- What it does: closes the outer end of a cable duct under a drone's motor and keeps spray out.
- Heights are above the arm's axis; the duct's end face is the datum along the arm.
- Duct: 44 mm wide, from 29 to 44 mm high, corners of 0.5 mm radius, in an aluminium deck 50 mm wide that reaches from 24 to 48 mm.
- A round lamp lens of 27 mm radius, centred on the arm's axis, stands against the same end face just below the duct. The two must not touch.
- No load beyond wind and the jet's spray. Sun, detergent and a warm motor close by.
- It is fitted once and stays in place for good.
- Quantity: 800 a year.

This is a weather cover with no load, so I mould it in ASA, which stands sun and needs no paint.

A 2 mm face plate covers the end of the deck, 50 mm wide, from 27.3 to 47.5 mm high. Its lower edge therefore clears the lens by 0.3 mm, and its top stays just under the deck's.

Behind the plate a hollow collar enters the duct by 5 mm, with 0.1 mm of play all round. It places the cap and gives the adhesive a long face to hold on. The collar's wall is about 1.5 mm thick at its root, thinner than the plate, to limit sink marks on the outer face. Both its sides have 1 degree of draft and open the same way, so a plain two-part mould without slides makes it.

CAD program (build123d, mm):

```python
"""Deck cap. x points down from the arm's axis, so heights are negative; z points outward along the arm from the duct's end face."""

import math
from build123d import *

DECK_W = 50
DECK_TOP = 48
DUCT_W, DUCT_LOW, DUCT_TOP = 44, 29, 44
CAP_T, CAP_LOW, CAP_DEPTH = 2, 27.3, 5


def outline(points):
    """A face through corners (x, y), or (x, y, radius) where the corner is rounded."""
    face = Face(Wire.make_polygon([p[:2] for p in points]))
    for x, y, r in (p for p in points if len(p) == 3):
        face = face.fillet_2d(r, [min(face.vertices(), key=lambda v: math.hypot(v.X - x, v.Y - y))])
    return face if face.normal_at().Z > 0 else -face


def window(x0, x1, y0, y1, r=0):
    return outline([(x, y, r) if r else (x, y) for x, y in ((x0, y0), (x1, y0), (x1, y1), (x0, y1))])


with BuildPart() as cap:
    with BuildSketch():
        add(window(-DECK_TOP + 0.5, -CAP_LOW, -DECK_W / 2, DECK_W / 2, 1.5))
    extrude(amount=CAP_T)
    with BuildSketch():
        add(window(-DUCT_TOP + 0.1, -DUCT_LOW - 0.1, -DUCT_W / 2 + 0.1, DUCT_W / 2 - 0.1, 2))
    extrude(amount=-CAP_DEPTH, taper=1)
    with BuildSketch():
        add(window(-DUCT_TOP + 1.6, -DUCT_LOW - 1.6, -DUCT_W / 2 + 1.6, DUCT_W / 2 - 1.6, 1))
    extrude(amount=-CAP_DEPTH, taper=-1, mode=Mode.SUBTRACT)

result = cap.part
```
